Behind the flat shear, offcuts slide down a chute and out under a hinged flap. Each side of this way out needs closing, and the same part must carry the chute and stop the flap. Two per machine, 400 a year, one shape for both sides.

Take y rearward from the frame plate and z up from the foot bar. Foot bar and the rib above it are steel, both 90 deep; the rib's underside is at z 127.7. The base's deck lies at z −27. The chute's side wall stands against your part. Its floor falls at 20° from z 42 at the plate to z −5 at y 130, and the wall is 32 high from y 22 on. The flap, 3 thick, hinges at y 103.4, z 137.2, and should hang 20° outward, 110 long. The chute must come off from inside to change a blade.

Foot bar, rib and frame plate frame the part on three sides, so it is a flat plate that fits between them, welded to bar and rib. That also ties these two together. S235, 6.35 thick, is laser cut, and the one outline serves left and right.

The rear edge leans at 20° and lies along the flap's inner face for 96 mm, so the flap falls shut against it.

Behind the foot bar the chute's floor drops below the bar's top. The lower edge drops with it, to z −14.6 at y 139.5, so that no gap opens under the floor. That still leaves nearly 13 over the deck.

Two M6 threads, at y 47, z 46 and at y 108, z 24, lie 20 above the chute's floor. With the threads in the cheek, the screws go in from inside the chute and no nut has to be held behind.

CAD program (OpenSCAD, mm):

```openscad
// Chute cheek, drawn lying, its thickness along z.
// x runs rearward from the middle between the machine's two frame plates, y up from the shop floor.
// The brief's y is x - 57.75 (FACE), its z is y - 250.3 (floor_z, the foot bar's top).

$fn = 96;
eps = 0.01;

function polar(radius, angle, about = [0, 0]) = about + radius * [cos(angle), sin(angle)];

SHEET = 1.9;
T3 = 3.04;
T6 = 6.35;
T13 = 12.7;
T19 = 19.05;
T25 = 25.4;
T32 = 31.75;
DECK_Z = 223;
INNER = 26;  // half the gap between the plates
FACE = INNER + T32;
REAR_FOOT_Z = DECK_Z + SHEET;
FOOT_BAR_W = 90;
FLAT_EXIT = [-196, 196, 285, 374, 20];
RIB_Z = FLAT_EXIT[3] + 4;
RIB_W = 90;
HINGE_REACH = 7;
FLAT_HINGE = [FACE + RIB_W + T6 + HINGE_REACH, RIB_Z + T19 / 2];
FLAT_FLAP_L = 110;
FLAT_FLAP_LEAN = 20;
OFFCUT_TOP = [-24, 322];
OFFCUT_SLOPE = 20;
OFFCUT_SCREWS = [[130, 20], [195, 20]];
CHEEK_SCREWS = [for (s = OFFCUT_SCREWS)
    polar(s[1], 90 - OFFCUT_SLOPE, polar(s[0], -OFFCUT_SLOPE, OFFCUT_TOP))];

module holes(points, diameter, z0, z1) {
    for (p = points)
        translate([p[0], p[1], z0 - eps])
            cylinder(d = diameter, h = z1 - z0 + 2 * eps);
}

module chute_cheek() {  // between foot bar and thrust rib
    floor_z = REAR_FOOT_Z + T25;
    heel = FACE + FOOT_BAR_W;
    flap = polar(-T3 / 2, FLAT_FLAP_LEAN, FLAT_HINGE);
    top = polar(2 * HINGE_REACH, FLAT_FLAP_LEAN - 90, flap);
    lip = polar(FLAT_FLAP_L, FLAT_FLAP_LEAN - 90, flap);

    // rounded toe below the lip
    toe = [lip[0], DECK_Z + T13];
    toe_r = 3;
    toe_slope = atan2(floor_z - toe[1], toe[0] - heel);
    toe_centre = toe + [-toe_r, toe_r / tan((90 - toe_slope) / 2)];
    toe_steps = 24;
    toe_arc = [for (i = [0 : toe_steps])
        polar(toe_r, -(90 + toe_slope) * (1 - i / toe_steps), toe_centre)];

    difference() {
        linear_extrude(height = T6)
            polygon(concat(
                [[FACE, floor_z], [heel, floor_z]],
                toe_arc,
                [lip, top, [FACE + RIB_W, RIB_Z], [FACE, RIB_Z]]
            ));
        holes(CHEEK_SCREWS, 6, 0, T6);
    }
}

chute_cheek();
```
